A microcentrifuge rotor needs one part, 5,000 a year, that clamps it to the motor shaft's M8 stud, jacks it off a stuck cone and holds its lid. Measured up from the part's lower face, which bears on a loose washer (16 mm outside, 8.4 bore), the stud enters 8 mm, a 16.3 mm recess round the washer ends at 2.4, the bore above is 18 mm wide from 3.25 to 15.5, and a circlip of 14.4 mm inside diameter fills 12.5 to 13.5 and must stop the part after 3 mm of lift. A deep 10 mm hexagon socket turns it from above with up to 5 N m, the lid's catch needs a 4.5 mm ball on a 3.4 mm neck centred at 22.5, and the loads are 4,200 N clamping and 700 N jacking, amid ethanol wipes and 121 C steam.

Everything except the hexagon is round about one axis, so the part is turned from bar. Stainless 303 cuts freely and stands the steam and ethanol.

From the bottom up, a 15.5 mm nose reaches into the recess to the washer. A 17.6 mm collar follows, its top at 9.5, which gives the 3 mm of lift. It overlaps the circlip by up to 1.6 mm, and its edge is kept nearly sharp so that it bears there. With the collar on the circlip, 5 mm of thread is still engaged for jacking.

A 12.5 mm barrel passes the circlip with 0.95 mm to spare. The hexagon is milled from 14 to 17.5, just above the circlip, where the socket can reach it. The M8 thread is tapped blind from below, 13.5 deep, and so ends under the hexagon, where the barrel leaves 2.25 mm of wall. A shallow cone, the neck and the ball finish the top.

The part in FreeCAD (millimetres):

```python
"""Rotor nut."""

import math

import FreeCAD as App
import Part
from FreeCAD import Vector

EDGE = 0.4
POCKET_Z = 23.4  # the washer lies here; POCKET_Z, GROOVE_Z and NUT_Z count from the rotor's foot, all other heights from the nut's lower face
GROOVE_Z = 37.5
NUT_LIFT = 3  # then the collar meets the circlip, and the thread that is still engaged jacks the rotor off its cone
WASHER_T = 1.6
NUT_Z = POCKET_Z + WASHER_T
NOSE_D, NOSE_H = 15.5, 3.5  # reaches down to the washer in its recess
COLLAR_D, COLLAR_TOP, COLLAR_EDGE = 17.6, GROOVE_Z - NUT_LIFT - NUT_Z, 0.2  # a nearly sharp edge bears on the circlip
BARREL_D, BARREL_H = 12.5, 14
HEX_AF, HEX_TOP, HEX_CHAMFER = 10, 17.5, 30  # for a 10 mm socket
CROWN_ANGLE = 15
NECK_D, NECK_FILLET = 3.4, 1.5
BALL_D, BALL_Z = 4.5, 22.5  # the lid's catch snaps over it
THREAD_D = 8
THREAD_DEPTH = 13.5
TAP_DRILL_D, TAP_DRILL_DEPTH, DRILL_POINT = 6.8, 15.5, 140
THREAD_LEAD = 0.3
NOSE = [(NOSE_D / 2, 0, EDGE), (NOSE_D / 2, NOSE_H, EDGE), (COLLAR_D / 2, NOSE_H + (COLLAR_D - NOSE_D) / 2, EDGE)]
STEM = [
    (COLLAR_D / 2, COLLAR_TOP, COLLAR_EDGE),
    (BARREL_D / 2, COLLAR_TOP, EDGE),
    (BARREL_D / 2, HEX_TOP - (BARREL_D - HEX_AF) / 2 * math.tan(math.radians(HEX_CHAMFER)), 0),
    (HEX_AF / 2, HEX_TOP, 0),
    (NECK_D / 2, HEX_TOP + (HEX_AF - NECK_D) / 2 * math.tan(math.radians(CROWN_ANGLE)), NECK_FILLET),
]


def section(corners):
    """A half section from its corners (r, z, fillet)."""
    points = [Vector(r, 0, z) for r, z, radius in corners]
    edges = []
    start = points[-1]  # the last corner is sharp
    for i, (r, z, radius) in enumerate(corners):
        point = points[i]
        if radius:
            back = (points[i - 1] - point).normalize()
            ahead = (points[(i + 1) % len(points)] - point).normalize()
            half = back.getAngle(ahead) / 2
            length = radius / math.tan(half)
            middle = point + (back + ahead).normalize() * (radius / math.sin(half) - radius)
            arc_start, arc_end = point + back * length, point + ahead * length
            edges.append(Part.LineSegment(start, arc_start).toShape())
            edges.append(Part.Arc(arc_start, middle, arc_end).toShape())
            start = arc_end
        else:
            edges.append(Part.LineSegment(start, point).toShape())
            start = point
    return Part.Face(Part.Wire(edges))


drill_r, thread_r = TAP_DRILL_D / 2, THREAD_D / 2
tapped_hole = [
    (0, TAP_DRILL_DEPTH + drill_r / math.tan(math.radians(DRILL_POINT / 2)), 0),
    (drill_r, TAP_DRILL_DEPTH, 0),
    (drill_r, THREAD_DEPTH, 0),
    (thread_r, THREAD_DEPTH, 0),
    (thread_r, THREAD_LEAD, 0),
    (thread_r + THREAD_LEAD, 0, 0),
]
profile = section(NOSE + STEM + [(NECK_D / 2, BALL_Z, 0), (0, BALL_Z, 0)] + tapped_hole)
nut = profile.revolve(Vector(0, 0, 0), Vector(0, 0, 1), 360)
nut = nut.fuse(Part.makeSphere(BALL_D / 2, Vector(0, 0, BALL_Z)))

hex_r = HEX_AF / 2 / math.cos(math.radians(30))
hex_points = [
    Vector(hex_r * math.cos(math.radians(a)), hex_r * math.sin(math.radians(a)), BARREL_H) for a in range(0, 360, 60)
]
hexagon = Part.Face(Part.makePolygon(hex_points + hex_points[:1]))
around_hex = Part.makeCylinder(COLLAR_D / 2, HEX_TOP - BARREL_H, Vector(0, 0, BARREL_H))
around_hex = around_hex.cut(hexagon.extrude(Vector(0, 0, HEX_TOP - BARREL_H)))
nut = nut.cut(around_hex)

result = nut
Part.show(result)
```
